Design the steel foot at the end of a demolition robot's outrigger leg. The leg, a box of 6 mm plate, is joined to it for good. From the foot's middle the leg's sole runs from 75 mm on the inner side to 58 on the outer, and is about 117 wide. Below hangs a replaceable rubber pad, 240 long and 156 wide, which is 25 thick under the foot and 17 thick at each end. Two M8 screws hold each end of the pad, 34 to either side of the middle and 54 above the floor. A foot bears 13 kN, on rubble as well as on flat concrete, and in the wet. A year's machines take 600.

Rubble decides the thickness. With a bar lying lengthwise under the middle, the floor bends between the leg's two walls, 111 mm apart: 13 kN x 111 / 4 over a section of 206 x 7.94² / 6 gives about 170 MPa. S355 of 7.94 mm bears that.

The plate is laser-cut and bent up at both ends into a shallow channel, 206 long, 156 wide and 40 high. The upturned ends keep the pad from sliding off and take its screws. M8 is tapped straight into them, with one diameter of thread.

The bends have an inside radius of 14.5, which leaves 161 mm of flat inside for the leg's sole. The tapped holes begin only 2.6 mm above the end of the bend. Made in the flat plate, they would need about 16, twice its thickness, to stay round, so they are drilled and tapped after bending.

The model, in CadQuery:

```python
"""Foot."""

import cadquery as cq

T8 = 7.94
FOOT_L = 240
FOOT_W = 156
FOOT_H = 65
PAD_FLOOR = 25
PAD_END = 17
PAD_SCREW_Y = 34
PAD_SCREW_Z = 54
FOOT_BEND = 14.5
SIDES = (-1, 1)


def trough(half, floor, radius):
    """A block up to the top of the foot, its two lower edges along Y rounded."""
    return (
        cq.Workplane("XY", origin=(0, 0, floor))
        .box(2 * half, FOOT_W, FOOT_H - floor, centered=(True, True, False))
        .edges("|Y and <Z")
        .fillet(radius)
    )


end = FOOT_L / 2 - PAD_END
screws = (
    cq.Workplane("YZ")
    .pushPoints([(s * PAD_SCREW_Y, PAD_SCREW_Z) for s in SIDES])
    .circle(8 / 2)
    .extrude(end, both=True)
)
foot = (
    trough(end, PAD_FLOOR, FOOT_BEND + T8)
    .cut(trough(end - T8, PAD_FLOOR + T8, FOOT_BEND))
    .cut(screws)
)

result = foot
```
